Design the floor on which a benchtop plate developer and its gas equipment stand. Two people carry the whole outfit, which must stay under 45 kg dry, this floor included.

Datum is the spindle axis, x right, y rearward, in mm. Slotted 30 mm aluminium rails with M5 slot nuts lie on top along all four edges, centrelines at x −165 and 505, y −245 and 505. A post with an M6 end thread stands at each rear corner, where these lines cross. The developer's rubber feet rest at x −131 and 405, y ±120. Also on top are a duct post (M5) at 38, 410, a gas manifold (M4) at 130, 247 and 130, 297, and an M4 earth stud at 170, 470. Underneath go stock rubber feet, 20 mm across, M4, good for 9 kg each.

Developer (2.38% TMAH) and water drip on it. We need 150 a year.

Weight decides the thickness. The rails' outer edges enclose 700 × 780 mm, so that is the outline. In 5 mm stainless it would weigh 21.6 kg, almost half of the 45 kg. In 1.52 mm it weighs 700 × 780 × 1.52 mm³ × 7.9 g/cm³ = 6.6 kg.

So thin a sheet is limp by itself, but the rails stiffen all four edges. It can therefore stay flat, without folds. Fourteen 5.5 mm holes take the rails' screws, three along each side and four along front and rear.

Eight rubber feet carry 8 × 9 = 72 kg. Four of them sit within 37 mm of the developer's own feet, centre to centre, so its weight goes almost straight down to the bench and hardly bends the sheet.

The material is 304, passivated, because TMAH attacks bare aluminium. Outline and all holes are laser-cut in one step, which needs no tool.

The part in FreeCAD (millimetres):

```python
"""Tray."""

import FreeCAD as App
import Part
from FreeCAD import Vector

CLEAR = {2.5: 2.9, 3: 3.4, 4: 4.5, 5: 5.5, 6: 6.6, 8: 8.4}
TRAY_LEFT, TRAY_RIGHT, TRAY_REAR = -180, 520, 520
TRAY_FRONT = -260
TRAY_T = 1.52
TRAY_MID = (TRAY_LEFT + TRAY_RIGHT) / 2
PROFILE = 30
RAIL_XS = (TRAY_LEFT + PROFILE / 2, TRAY_RIGHT - PROFILE / 2)
RAIL_YS = (TRAY_FRONT + PROFILE / 2, TRAY_REAR - PROFILE / 2)
TRAY_SCREWS_SIDE = [(x, y) for x in RAIL_XS for y in (-180, 130, 440)]
TRAY_SCREWS_CROSS = [(TRAY_MID + x, y) for y in RAIL_YS for x in (-240, -80, 80, 240)]
TRAY_FEET = [(TRAY_MID + x, 478) for x in (-290, 290)] + [(x, y) for y in (-85, 150) for x in (-120, 145, 410)]
TRAY_EARTH_AT = (TRAY_MID, 470)
EXHAUST_D = 25.4
DUCT_END = (60, 443, 59)
DUCT_CLIP, DUCT_CLIP_Y = (EXHAUST_D, 12, 1.5, 22), 410  # bore, width, thickness, from the duct to the screw
DUCT_POST_AT = (DUCT_END[0] - DUCT_CLIP[3], DUCT_CLIP_Y)
GAS_BAR_AT = (130, 272)
GAS_BAR_SCREWS = [(0, -25), (0, 25)]


def shifted(at, points):
    return [(at[0] + x, at[1] + y) for x, y in points]


tray = Part.makeBox(TRAY_RIGHT - TRAY_LEFT, TRAY_REAR - TRAY_FRONT, TRAY_T, Vector(TRAY_LEFT, TRAY_FRONT, 0))
tray = tray.makeFillet(2, [e for e in tray.Edges if e.BoundBox.ZLength > TRAY_T / 2])

holes = []
for places, screw in ((TRAY_SCREWS_SIDE + TRAY_SCREWS_CROSS + [DUCT_POST_AT], 5), (TRAY_FEET + [TRAY_EARTH_AT] + shifted(GAS_BAR_AT, GAS_BAR_SCREWS), 4),
                      ([(x, RAIL_YS[1]) for x in RAIL_XS], 6)):
    for x, y in places:
        holes.append(Part.makeCylinder(CLEAR[screw] / 2, TRAY_T + 2, Vector(x, y, -1)))

result = tray.cut(holes)
Part.show(result)
```
